Black lower surround of an indoor delivery robot, 3,000 a year. It hides the wheels and carries the bumper. Axes: x right from centre, y rearward from the wheel axle, z up from the floor.

- It hangs from a steel base plate, underside z = 31, which reaches x = ±213 and from y = −243 to 246, and may be drilled.
- The tyres' outer faces are at x = ±212.5.
- Four castors swivel about x = ±116, y = −173 and x = ±130, y = 171, and their wheels sweep a radius of 58 mm. The plate is cut away round them and round the tyres.
- A rubber bumper, z = 54 to 103, and a 16 mm switch strip centred at z = 80 are glued to its front. The strip's lead goes inward at the centre.
- Painted covers start at z = 104 in front and at z = 73 behind y = −137.
- Outer line: about 229 mm to each side, y = −264 in front, 268 behind.
- Two steel noses stand inside the front at y = −260, x = ±30 to ±60, z = 99.
- With both motors at peak torque against a wall, the front takes 420 N.
- Keep 20 mm above the floor.

A closed ring keeps its shape better than separate strips and has no joints to catch on carpet. It is moulded in one piece in black ABS, so scuffs don't show through paint.

The wall is 3 mm. It reaches z = 103 in front, to back the whole bumper, and steps down to z = 72 behind it. Above z = 42 it widens upward by about 1 mm in 70, which gives the tool its draft. Below that it turns inward, yet still clears the tyres by about 5 mm and the castors' wheels by about 3 mm.

Eight tabs, 3 mm thick, reach in under the base plate and take M4 screws from below. The ring starts at z = 28, and the screw heads stay above 25 mm.

When the robot pushes against a wall, the front gives by about 1 mm and then rests on the steel noses, so the plastic doesn't carry the 420 N alone. The strip's lead passes through a 9 mm hole, drilled because it lies across the tool's opening.

CAD program (CadQuery, mm):

```python
"""Skirt."""

import math
import cadquery as cq

SIDES = (1, -1)  # right, left
FAR = 320  # beyond every cover
WALL = 3
SKIRT = ((-251, 28, 255, 28, 221, -20, 3.1, 3.6),
         (-263, 42, 267, 42, 228.6, -20, 3.1, 3.6),
         (-264, 62, 268, 62, 229, -20, 3.1, 3.6),
         (-264.5, 86, 268.5, 86, 229.4, -20, 3.1, 3.6),
         (-265, 112, 269, 112, 229.8, -20, 3.1, 3.6))
SKIRT_Z = 28
SKIRT_TOP = 72
BUMPER_TOP = 103
STEP_Y = (-153, -138)  # the black steps down behind the bumper
SWITCH_STRIP_Z = 80
PLATE_Z = 31


def paired(spots):
    return [(s * x, *rest) for s in SIDES for x, *rest in spots]


def polar(radius, angle):
    return radius * math.cos(math.radians(angle)), radius * math.sin(math.radians(angle))


def across(points, x=(-FAR, FAR)):
    """A side view (y, z) drawn out along x."""
    return cq.Workplane("YZ", origin=(x[0], 0, 0)).polyline(points).close().extrude(x[1] - x[0])


def ring(row, count=48):
    front, front_z, rear, rear_z, half, widest, full_front, full_rear = row
    points = []
    for k in range(count):
        c, s = polar(1, 360 * k / count)
        n, depth = (full_rear, rear - widest) if c > 0 else (full_front, widest - front)
        r = (abs(s) ** n + abs(c) ** n) ** (-1 / n)
        y = widest + depth * r * c
        points.append(cq.Vector(-half * r * s, y, front_z + (rear_z - front_z) * (y - front) / (rear - front)))
    return points


def loop(points):
    edge = cq.Edge.makeSpline(points, periodic=True, parameters=list(range(len(points) + 1)))
    return cq.Wire.assembleEdges([edge])


def eased(rows, steps=3):
    """Sections on a smooth curve that the rows steer."""
    rows = [[2 * a - b for a, b in zip(*rows[:2])], *rows, [2 * b - a for a, b in zip(*rows[-2:])]]
    spans = [(k, j / steps) for k in range(len(rows) - 2) for j in range(steps)]
    spots = [(0, 0.5), *[s for s in spans if 0.5 < sum(s) < len(rows) - 2.5], (len(rows) - 3, 0.5)]
    return [[((1 - t) ** 2 * (a + b) + t * t * (b + c)) / 2 + 2 * t * (1 - t) * b for a, b, c in zip(*rows[k:k + 3])] for k, t in spots]


def skin(rows, inset=0):
    """The solid inside a lofted skin, or that much further in."""
    grid, wires = [ring(r) for r in eased(rows)], []
    for i, points in enumerate(grid):
        square = cq.Vector(1, 0, 0).cross(points[0] - points[len(points) // 2])
        rises = [b - a for a, b in zip(grid[i - 1], grid[i + 1])] if 0 < i < len(grid) - 1 else [square] * len(points)
        runs = [points[(j + 1) % len(points)] - points[j - 1] for j in range(len(points))]
        moved = [p - run.cross(rise).normalized() * inset for p, run, rise in zip(points, runs, rises)]
        wires.append(loop(moved[9:] + moved[:9]))
    return cq.Workplane(obj=cq.Solid.makeLoft(wires))


SKIRT_SCREWS = paired([(40, -232), (197, -125), (197, 125), (56, 236)])


def above_skirt(gap):
    return across([(-FAR, BUMPER_TOP + gap), (STEP_Y[0] + gap, BUMPER_TOP + gap), (STEP_Y[1] + gap, SKIRT_TOP + gap), (FAR, SKIRT_TOP + gap), (FAR, 400), (-FAR, 400)])


def skirt_moulding():
    sideways = [(x + math.copysign(20, x), y) for x, y in SKIRT_SCREWS if abs(x) > abs(y)]
    lengthways = [(x, y + math.copysign(20, y)) for x, y in SKIRT_SCREWS if abs(x) <= abs(y)]
    tabs = (
        cq.Workplane("XY", origin=(0, 0, SKIRT_Z))
        .pushPoints(sideways).slot2D(60, 20)
        .pushPoints(lengthways).slot2D(60, 20, 90)
        .extrude(PLATE_Z - SKIRT_Z)
        .intersect(skin(SKIRT, WALL - 1))
    )
    screw_holes = (
        cq.Workplane("XY", origin=(0, 0, SKIRT_Z))
        .pushPoints(SKIRT_SCREWS)
        .circle(5 / 2)
        .extrude(4, both=True)
    )
    return (
        skin(SKIRT)
        .cut(above_skirt(0))
        .cut(skin(SKIRT, WALL))
        .union(tabs)
        .cut(screw_holes)
    )


switch_hole = cq.Workplane("XZ", origin=(0, -263, SWITCH_STRIP_Z)).circle(9 / 2).extrude(12, both=True)

result = skirt_moulding().cut(switch_hole)
```
